Design the side wall of a pull-out book bin, 45 kg full, that hangs on a ball slide at each side. One part should do for left and right. Datum: the middle of the wall's lower outer edge.
- End walls: flat inner faces 406 apart. Their folded rims pass over this wall, undersides 458.5 up.
- Floor: a flat plate, underside 1.5 up. It brings this wall half the books' weight, 221 N. Staff leaning on the bin's front add 100 N, 270 ahead of the wall's middle.
- Slide: lies flat on the outer face, with three M4 screws from inside, 238 up, at the middle and 120 to each side. Nothing else may stand out on that face.
- Staff reach in over the top edge with bare hands.
- Wall, ends and floor are joined for good.
- Yearly need: 500.

Folded 5052 sheet of 1.52 mm is light and takes spot welds, which leave no screw heads on the slide's side. Three flanges, each 22 wide, turn inward: two lie against the end walls, and the bottom one carries the floor.

The top edge is free, so it is folded inward by 10 mm. That stiffens it and puts a round bend on top. But the cut edge then points into the bin, where bare hands come up past it, and left sharp it could cut them. So its upper and lower corners are rounded to 0.5 mm along the whole fold, on the flat blank, where both are easy to reach. The wall is 455 high, which keeps this fold 3.5 under the end walls' rims. All folds stop 8 mm short of the corners, so they don't run into each other.

The slide's three holes are 4.5 mm. The front screw takes about 321 / 3 + 100 × 270 / 240 = 220 N, and presses on the sheet with 220 / (4 × 1.52) = 36 MPa.

The blank is the same from its middle to either end, so one part serves both hands.

The model, in CadQuery:

```python
"""Bin side. Flat in x (along the bin) and y (up), with three flanges and a rim toward +z. It serves for either hand."""

import cadquery as cq

SIDES = (1, -1)  # the wall's two ends, along x
UP = (0, 0, 1)
AHEAD = (0, -1, 0)
BACK = (0, 1, 0)
CLEAR = {3: 3.4, 4: 4.5, 5: 5.5, 6: 6.6}  # ISO 273, medium
GAUGE_16 = 1.52
BIN_FRONT = -202
BIN_REAR = 207
BIN_Z = 322
BIN_TOP = 782
BIN_LAP = 22
RIM, RIM_EDGE_R = 10, 0.5  # the top fold, and the rounding of its cut edge for bare hands
BIN_Y, BIN_HALF = (BIN_FRONT + BIN_REAR) / 2, (BIN_REAR - BIN_FRONT) / 2
SLIDE_Z = 560
SLIDE_SCREWS = [BIN_Y + k * 120 for k in (-1, 0, 1)]


def flange(corner, out, up, width, leg, t):
    """A flange at right angles, with its bend. corner: the middle of the sharp outer edge that it would have."""
    return (
        cq.Workplane(cq.Plane(corner, out, cq.Vector(out).cross(cq.Vector(up))))
        .moveTo(-3 * t, 0)
        .lineTo(-2 * t, 0)
        .tangentArcPoint((0, 2 * t), relative=False)
        .lineTo(0, leg)
        .lineTo(-t, leg)
        .lineTo(-t, 2 * t)
        .tangentArcPoint((-2 * t, t), relative=False)
        .lineTo(-3 * t, t)
        .close()
        .extrude(width / 2, both=True)
    )


BIN_SIDE_H = BIN_TOP - BIN_Z - 5

t = GAUGE_16
half = BIN_HALF - t
side = (
    cq.Workplane("XY")
    .moveTo(0, BIN_SIDE_H / 2)
    .rect(2 * half - 4 * t, BIN_SIDE_H - 4 * t)
    .pushPoints([(y - BIN_Y, SLIDE_Z - BIN_Z) for y in SLIDE_SCREWS])
    .circle(CLEAR[4] / 2)
    .extrude(t)
)
for s in SIDES:
    side = side.union(flange((s * half, BIN_SIDE_H / 2, 0), (s, 0, 0), UP, BIN_SIDE_H - 16, BIN_LAP, t))
side = side.union(flange((0, 0, 0), AHEAD, UP, 2 * half - 16, BIN_LAP, t))
side = side.union(flange((0, BIN_SIDE_H, 0), BACK, UP, 2 * half - 16, RIM, t))
side = side.edges("|X").filter(lambda e: abs(e.Center().z - RIM) < 0.01).fillet(RIM_EDGE_R)

result = side
```
